The front of a remote controlled slope mower needs a removable cover over its petrol engine, 500 a year, which lets cooling air in and keeps cut grass and hands out. It fits between two side walls 592 mm apart whose upper edges follow an arc of 720 mm radius; with the nose face as x 0 and the ground as z 0, the nose stands upright from z 291 to z 422 and the arc runs back to x 387, where it is almost level at z 545. Two 74 mm lamps shine through the nose at z 358, 155 mm either side of the middle, 6 mm ribs welded inside both edges carry the fixings, and woven mesh lies behind the air openings.

The shape curves in one direction only, so it can be rolled and folded from flat sheet instead of pressed, and 500 a year would not repay a press tool. I use 2 mm DC01, which rolls and folds cleanly.

The sheet is 591 mm wide, so it has 0.5 mm of play at each wall. It is laser cut flat, rolled to 720 mm and folded once at the brow. A 20 mm flat at each end of the arc gives the rolls and the brake straight metal to hold.

Nine openings with 10 mm corners let in air, about 510 cm² before the mesh takes its share. They are split up so that bridges of full sheet remain between them. The lamp holes are 82 mm, 4 mm clear all round, so a shaking hood doesn't touch the lenses. Hood, ribs and mesh are powder coated together.

The part in OpenSCAD (millimetres):

```openscad
// Hood. x runs to the rear with the nose face at -423, y to the right from the middle, z up from the ground.

$fn = 96;

SIDES = [-1, 1];  // left, right
THIN = 2;
PLATE = 4;
PLAY = 0.5;
HALF = 300;
INNER = HALF - PLATE;
NOSE_X = -423;
NOSE_BOTTOM = 291;
TOP_Z = 545;
HOOD_R = 720;
HOOD_CX = -20;
HOOD_REAR_X = -36;
HOOD_HALF = INNER - PLAY;
HOOD_FLAT = 20;
HOOD_CZ = TOP_Z - HOOD_R;
NOSE_ANGLE = asin((NOSE_X - HOOD_CX) / HOOD_R);
HOOD_LAST = HOOD_R * (asin((HOOD_REAR_X - HOOD_CX) / HOOD_R) - NOSE_ANGLE) * PI / 180 - HOOD_FLAT;  // where the rear flat begins
SLOT_R = 10;
MIDDLE_SLOTS = [[40, 80, 35, 38], [131, 170, 45, 48], [222, 260, 55, 59]];  // from and to along the hood, half widths
SIDE_SLOTS = [
    [[88, 48], [187, 92], [191, 133], [91, 97]],
    [[95, 139], [225, 187], [228, 235], [97, 189]],
    [[103, 225], [263, 284], [268, 362], [105, 272]]
];  // across, along
LAMP_Y = 155;
LAMP_Z = 358;
LAMP_HOLE = 82;

FOLD_STEPS = 16;
ROLL_STEPS = 96;
eps = 0.01;

HOOD_SLOTS = [
    for (m = MIDDLE_SLOTS) [[-m[2], m[0]], [m[2], m[0]], [m[3], m[1]], [-m[3], m[1]]],
    for (slot = SIDE_SLOTS, side = SIDES) [for (p = slot) [side * p[0], p[1]]]
];

// The hood's tilt, so far from the nose.
function hood_angle(along) = NOSE_ANGLE + along / HOOD_R * 180 / PI;

// A point (x, z) on the rolled arc.
function hood_point(along, radius = HOOD_R) =
    let (a = hood_angle(along))
    [HOOD_CX + radius * sin(a), HOOD_CZ + radius * cos(a)];

// The sharp corner (x, z) between the nose and the front flat.
function brow(inset) =
    let (first = hood_point(HOOD_FLAT, HOOD_R - inset), x = NOSE_X + inset)
    [x, first[1] - (x - first[0]) * tan(hood_angle(HOOD_FLAT))];

// The hood's section so far under its skin: nose, fold, a short flat, the rolled arc, and a flat at the rear.
function hood_line(inset) =
    let (
        radius = HOOD_R - inset,
        fold = brow(2 * THIN),
        fold_end = 90 - hood_angle(HOOD_FLAT),
        a = hood_angle(HOOD_LAST)
    )
    [
        [NOSE_X + inset, NOSE_BOTTOM],
        for (i = [0 : FOLD_STEPS])
            let (t = 180 + (fold_end - 180) * i / FOLD_STEPS)
            fold + (2 * THIN - inset) * [cos(t), sin(t)],
        for (i = [0 : ROLL_STEPS])
            hood_point(HOOD_FLAT + (HOOD_LAST - HOOD_FLAT) * i / ROLL_STEPS, radius),
        hood_point(HOOD_LAST, radius) + HOOD_FLAT * [cos(a), -sin(a)]
    ];

function reversed(points) = [for (i = [len(points) - 1 : -1 : 0]) points[i]];

// Tangent to the hood, so far from the nose: x across to the left, y along, z outward.
module on_hood(along) {
    p = hood_point(along);
    translate([p[0], 0, p[1]])
        rotate([0, hood_angle(along), 0])
            rotate([0, 0, -90])
                children();
}

module slot_cutter(slot) {
    middle = (slot[0][1] + slot[1][1] + slot[2][1] + slot[3][1]) / 4;
    on_hood(middle)
        linear_extrude(height = 20, center = true)
            offset(r = SLOT_R)
                offset(delta = -SLOT_R)
                    polygon([for (p = slot) [p[0], p[1] - middle]]);
}

module hood() {
    difference() {
        rotate([90, 0, 0])
            linear_extrude(height = 2 * HOOD_HALF, center = true)
                polygon(concat(hood_line(0), reversed(hood_line(THIN))));

        for (side = SIDES)
            translate([NOSE_X - eps, side * LAMP_Y, LAMP_Z])
                rotate([0, 90, 0])
                    cylinder(h = THIN + 2 * eps, d = LAMP_HOLE);

        for (slot = HOOD_SLOTS)
            slot_cutter(slot);
    }
}

hood();
```
